This is the glossy white back of a toy robot's head; it meets the front half at a flat parting, 55.4 mm wide, or 57 mm at the foot of its 1 mm raised crown, and 61 mm high from the datum, the underside of the body's neck opening, with round ears centred 24 mm up that reach 33 mm from the middle. The opening is 22.2 mm wide, runs 9.1 mm behind the parting, has a rim up to 3.8 mm high and must keep the head from turning or lifting while four 1 mm leads pass through. The front half brings a 1.2 mm high tongue inside each side, 41 to 53 mm up, and two bosses for 2.6 x 10 mm tapping screws, 12 mm off centre and 42.7 mm up, which carry a visor and a face plate whose back lies 12.4 mm ahead of the parting; that plate also needs backing 12.5 mm off centre and 12 mm up, and a child may lean on the crown with 50 N.

The half is injection moulded in ABS, for gloss and toughness, with a 1.5 mm wall, 2.5 mm at the raised crown, that draws straight to the rear. The ears' axis lies in the parting, so they need no slide.

An oblong neck, 22 mm wide and 9 mm deep, keys the head. A flange reaching 3 mm further lies 0.1 mm under the opening and stops it lifting. The neck is hollow for the leads, and the gate sits under the flange, where the body hides it.

Two screw tubes reach 12.4 mm ahead of the parting. They press the face plate and visor against the front bosses, so the same two screws close the head and hold the face. Each screw head rests on 1.4 mm of plastic in a 5.5 mm well. Two slimmer props, 5 mm at the tip, end 0.15 mm behind the plate's lower corners: they take a finger's push without upsetting the clamping. Solid props, even 3.3 mm at the tip, would be 4 mm thick where they meet the 1.5 mm back, and would leave sink marks in its gloss. So each is a tube like the screws', with a bore from the rear right through the tip, 2.6 mm wide there, since so slim a core pin, 33 mm long, must be held at both ends; this keeps its wall to 1.2 mm and leaves a 3.3 mm hole in the back. A rebate 1.4 mm deep receives the tongue.

CAD program (CadQuery, mm):

```python
"""Rear helmet. The datum, the underside of the body's neck opening, lies at z = 188.3; the parting is y = 0, with the rear at +y."""

import math
import cadquery as cq

# a "depth" is measured from the parting
WALL = 1.5
THIN_WALL = 1.5
DRAFT, PIN_DRAFT, LEAN = 1, 0.6, 2
PLAY = 0.1
RUNNING_PLAY = 0.15
LIP_HEIGHT = 1.2
HELMET_LIP = (229.5, 241), 1.1  # heights and width, under the crown
HELMET = [(189, 16.5, 16), (192.5, 17.8, 17.5), (195, 19.5, 19.5), (198, 22.8, 22.5), (201.5, 25, 24.5),
          (206, 26.7, 26.5), (213, 27.7, 28), (221, 27.7, 28.5), (228, 26.8, 27.7), (235, 24.7, 25.5),
          (238.5, 22.5, 23.3), (242, 19.4, 20), (245, 14.5, 15), (247.2, 8, 8.2), (248, 2.5, 2.5)]  # z, half width, depth
HELMET_FULL = 2.15
EAR = (27.5, 212.3), [(7.8, -3), (7.5, 1.6), (9, 1.9), (9, 3.6), (8.4, 4.2), (6.6, 4.4), (6.2, 5.2), (0, 5.8)]
CHIN_Z = 192.4
NECK_HALF, NECK_DEPTH, NECK_FLANGE, NECK_SEAT_Z = 11, 9, 3, 188.3
CROWN = [(22.3, 229.3), (24.6, 231.8), (32, 231.8), (32, 254), (-32, 254), (-32, 231.8), (-24.6, 231.8), (-22.3, 229.3),
         [(-17, 233.3), (-9, 236.4), (0, 237.3), (9, 236.4), (17, 233.3)]]
CROWN_RELIEF = 1
TEMPLE = [(-3, 222.3), (16, 232), (-3, 232)]  # depth, z: the crown runs down toward each ear, and ends there in a square step
VISOR_SEAT, VISOR_WALL = 14, 1.4
FACE_PROPS, FACE_PROP_D, FACE_PROP_BORE = [(-12.5, 200.3), (12.5, 200.3)], 5, 2.6  # tubes that take a push on the visor; widths at the tip
HELMET_SCREW_D = 2.6
SCREW_SEAT = 1.4  # plastic under a screw's head
WELL_D = round(1.9 * HELMET_SCREW_D + 0.6, 1)
FACE_PLATE = 1.6
HELMET_POSTS = [(-12, 231), (12, 231)]


def pairwise(items):
    return list(zip(items, items[1:]))


def between(a, b, t):
    return tuple(u + (v - u) * t for u, v in zip(a, b))


def spaced(points, count):
    """count points at even steps along a chain of points."""
    run = [0]
    for a, b in pairwise(points):
        run.append(run[-1] + math.dist(a, b))
    out = []
    for k in range(count):
        s = run[-1] * k / (count - 1)
        i = min(sum(r <= s for r in run), len(run) - 1)
        out.append(between(points[i - 1], points[i], (s - run[i - 1]) / (run[i] - run[i - 1])))
    return out


def fine_rows(grow=0):
    """Close rows (z, half width, depth) on curves that never overshoot the given ones, grown outward."""
    if grow:
        rows, sign = fine_rows(), math.copysign(1, grow)
        heights = [r[0] + grow * (r[0] - rows[0][0]) / (rows[-1][0] - rows[0][0]) for r in rows]
        near = lambda z: [(r, math.sqrt(max(grow ** 2 - (r[0] - z) ** 2, 0))) for r in rows if abs(r[0] - z) < abs(grow) + 1e-9]
        return [(z, *(sign * max(sign * r[i] + reach for r, reach in near(z)) for i in (1, 2))) for z in heights]
    rows = HELMET
    steps = [math.dist(a[:2], b[:2]) for a, b in pairwise(rows)]
    rates = [[(v - u) / h for u, v in zip(a, b)] for (a, b), h in zip(pairwise(rows), steps)]
    slopes = [rates[0], *([2 * p * q / (p + q) if p * q > 0 else 0 for p, q in zip(a, b)] for a, b in pairwise(rates)), rates[-1]]
    return [tuple((1 + 2 * t) * (1 - t) ** 2 * a + t * (1 - t) ** 2 * h * p + t * t * (3 - 2 * t) * b + t * t * (t - 1) * h * q
                  for a, b, p, q in zip(rows[k], rows[k + 1], slopes[k], slopes[k + 1]))
            for k, h in enumerate(steps) for t in (j / int(5 * h) for j in range(int(5 * h)))] + rows[-1:]


def row_at(z, grow=0):
    rows = fine_rows(grow)
    i = min(max(sum(r[0] <= z for r in rows), 1), len(rows) - 1)
    return between(rows[i - 1], rows[i], min(max((z - rows[i - 1][0]) / (rows[i][0] - rows[i - 1][0]), 0), 1))


def quarter(row):
    """(x, depth) points of one section, from the parting round to the middle; it leans in for draft."""
    _, half, depth = row
    lean, power = math.tan(math.radians(LEAN)), 2 / HELMET_FULL
    turns = [(math.cos(k * math.pi / 200) ** power * (k < 100), math.sin(k * math.pi / 200) ** power) for k in range(101)]
    return [((half - lean * depth * s) * c, depth * s) for c, s in turns]


def curve(points, even=False):
    """A line through two points, or a spline through more."""
    points = [cq.Vector(p) for p in points]
    if len(points) == 2:
        return cq.Edge.makeLine(*points)
    return cq.Edge.makeSpline(points, parameters=list(range(len(points))) if even else None)


def section(row, past):
    points = spaced([(row[1] + past * math.tan(math.radians(LEAN)), -past), *quarter(row)], 9)
    right, left = ([(s * x, depth, row[0]) for x, depth in points] for s in (1, -1))
    return cq.Wire.assembleEdges([curve(right + left[-2::-1], even=True), curve([left[0], right[0]])])


def lofted(grow=0, past=2):
    """The rear half of the helmet's form, grown outward; it runs a little past the parting."""
    rows = fine_rows(grow)
    count = min(max(round((rows[-1][0] - rows[0][0]) / 2.5), 12), 30)
    return cq.Workplane(obj=cq.Solid.makeLoft([section(row, past) for row in spaced(rows, count)]))


def rectangle(x0, x1, z0, z1):
    return [(x0, z0), (x1, z0), (x1, z1), (x0, z1)]


def runs(outline):
    """The outline's edges, each a list of points."""
    out = []
    for p in [*outline, outline[0]]:
        if out:
            out[-1] += p if isinstance(p, list) else [p]
        if not isinstance(p, list):
            out.append([p])
    return out[:-1]


def rims(outline):
    """For each edge, points along it, with the way in which each moves as the outline grows by 1."""
    chains = runs(outline)
    turn = math.copysign(1, sum(a[0] * b[1] - a[1] * b[0] for c in chains for a, b in pairwise(c)))
    edges = [curve(c) for c in chains]
    normal = lambda e, t: e.tangentAt(t).cross(cq.Vector(0, 0, turn))
    mitre = lambda a, b: (normal(a, 1) + normal(b, 0)) * (1 / (1 + normal(a, 1).dot(normal(b, 0))))
    out = []
    for k, (edge, chain) in enumerate(zip(edges, chains)):
        count = max(math.ceil(edge.Length() / 4), 4, len(chain) - 1) if len(chain) > 2 else 1
        first = mitre(edges[k - 1], edge).dot(edge.tangentAt(0))
        last = mitre(edge, edges[(k + 1) % len(edges)]).dot(edge.tangentAt(1))
        out.append([(edge.positionAt(t), normal(edge, t) + edge.tangentAt(t) * (first * (1 - t) + last * t))
                    for t in (j / count for j in range(count + 1))])
    return out


def prism(outline, near, far, draft=DRAFT, grow=0, true_at=0):
    """An outline drawn from depth near to depth far. It narrows outward by the draft, and has its own size at depth true_at."""
    def place(p, way, depth):
        q = p + way * (grow + (true_at - depth) * math.tan(math.radians(draft)))
        return (q.x, depth, q.y)
    rim = rims(outline)
    rings = [cq.Wire.assembleEdges([curve([place(p, way, depth) for p, way in edge], even=True) for edge in rim]) for depth in (near, far)]
    return cq.Workplane(obj=cq.Solid.makeLoft(rings, True))


def posts(spots, y0, y1, d, draft=PIN_DRAFT):
    """Round posts or pins along y: d across at y0, and widening by the draft toward y1."""
    length = abs(y1 - y0)
    if draft:
        pin = cq.Solid.makeCone(d / 2, d / 2 + length * math.tan(math.radians(draft)), length)
    else:
        pin = cq.Solid.makeCylinder(d / 2, length)
    places = [cq.Location(cq.Plane((x, y0, z), (1, 0, 0), (0, y1 - y0, 0))) for x, z in spots]
    return cq.Workplane().newObject([pin.moved(place) for place in places])


def side_discs(wall=0):
    """The discs that stand out sideways, or with a wall, the room inside them."""
    (x, z), profile = EAR
    (radius, root), top = profile[0], profile[-1][1]
    if wall:
        profile = [(radius - wall, root - 3), (min(r for r, _ in profile[:2]) - wall - 0.2, top - wall - 1.2), (0, top - wall)]
    disc = (
        cq.Workplane(cq.Plane((x, 0, z), (0, -1, 0), (0, 0, 1)))
        .polyline([(0, profile[0][1]), *profile])
        .close()
        .revolve(360, (0, 0, 0), (0, 1, 0))
    )
    return disc.add(disc.mirror("YZ"))


def lips(heights, width):
    """The rebate for the seam's lip between two heights."""
    z0, z1 = heights[0] - PLAY, heights[1] + PLAY
    line = [(row_at(z, width - WALL)[1] + PLAY, z) for z in (z0 + (z1 - z0) * k / 6 for k in range(7))]
    inner = [(x - 2 * WALL, z) for x, z in line[::-1]]
    strip = prism([line[0], line[1:-1], line[-1], inner[0], inner[1:-1], inner[-1]], -3, LIP_HEIGHT + 2 * PLAY, 3)
    return strip.add(strip.mirror("YZ"))


def helmet_skin():
    temples = cq.Workplane("YZ", origin=(-30, 0, 0)).polyline(TEMPLE).close().extrude(60)
    crown = lofted(CROWN_RELIEF, 2.6).intersect(prism(CROWN, -3, 35, 4, true_at=25).union(temples))
    # The head's oblong neck, which keys it to the body.
    neck = prism(rectangle(-NECK_HALF, NECK_HALF, NECK_SEAT_Z - 1, CHIN_Z + 1.2), -1.7, NECK_DEPTH)
    half, top = NECK_HALF + NECK_FLANGE, NECK_SEAT_Z - PLAY
    flange = prism(rectangle(-half, half, top - WALL, top), -1.5, NECK_DEPTH + NECK_FLANGE, PIN_DRAFT)
    return (
        lofted()
        .union(crown, clean=False)
        .intersect(prism(rectangle(-40, 40, CHIN_Z, 260), -4, 40, PIN_DRAFT), clean=False)
        .union(side_discs(), clean=False)
        .union(neck, clean=False)
        .union(flange, clean=False)
        # Stock on the rear skin for the wells and props that cross the parting.
        .union(posts(HELMET_POSTS, 0.7, -VISOR_SEAT - VISOR_WALL - 3, WELL_D + 3.4, 0), clean=False)
        .union(posts(FACE_PROPS, 0.7, -VISOR_SEAT, FACE_PROP_D + 1, 0), clean=False)
    )


def helmet_hollow():
    neck_room = prism(rectangle(-NECK_HALF, NECK_HALF, NECK_SEAT_Z - 5, CHIN_Z + 5), -2.5, NECK_DEPTH - THIN_WALL, DRAFT, -THIN_WALL)
    # All that lies across the parting.
    beyond = cq.Workplane().box(400, 100, 500, centered=False).translate((-200, -100, -150))
    return (
        lofted(-WALL, 3)
        .intersect(prism(rectangle(-40, 40, CHIN_Z + WALL, 260), -4, 40, PIN_DRAFT))
        .union(side_discs(WALL), clean=False)
        .union(neck_room, clean=False)
        .union(lips(*HELMET_LIP), clean=False)
        .union(beyond, clean=False)
        .cut(posts(FACE_PROPS, FACE_PLATE + RUNNING_PLAY - VISOR_SEAT, 40, FACE_PROP_D), clean=False)
        .cut(posts(HELMET_POSTS, FACE_PLATE - VISOR_SEAT, 70, WELL_D + 2.4), clean=False)
    )


# A moulded half shell: its skin, less what the core forms from the parting, less what the cavity forms from outside.
seat_y = FACE_PLATE - VISOR_SEAT + SCREW_SEAT
result = (
    helmet_skin()
    .cut(helmet_hollow(), clean=False)
    .cut(posts(HELMET_POSTS, seat_y, 70, WELL_D), clean=False)
    .cut(posts(HELMET_POSTS, seat_y - SCREW_SEAT - 0.5, seat_y + 1, HELMET_SCREW_D + 0.2, 0), clean=False)
    # The props' bores run right through, so that their core pins are held at both ends.
    .cut(posts(FACE_PROPS, -VISOR_SEAT, 40, FACE_PROP_BORE), clean=False)
)
```
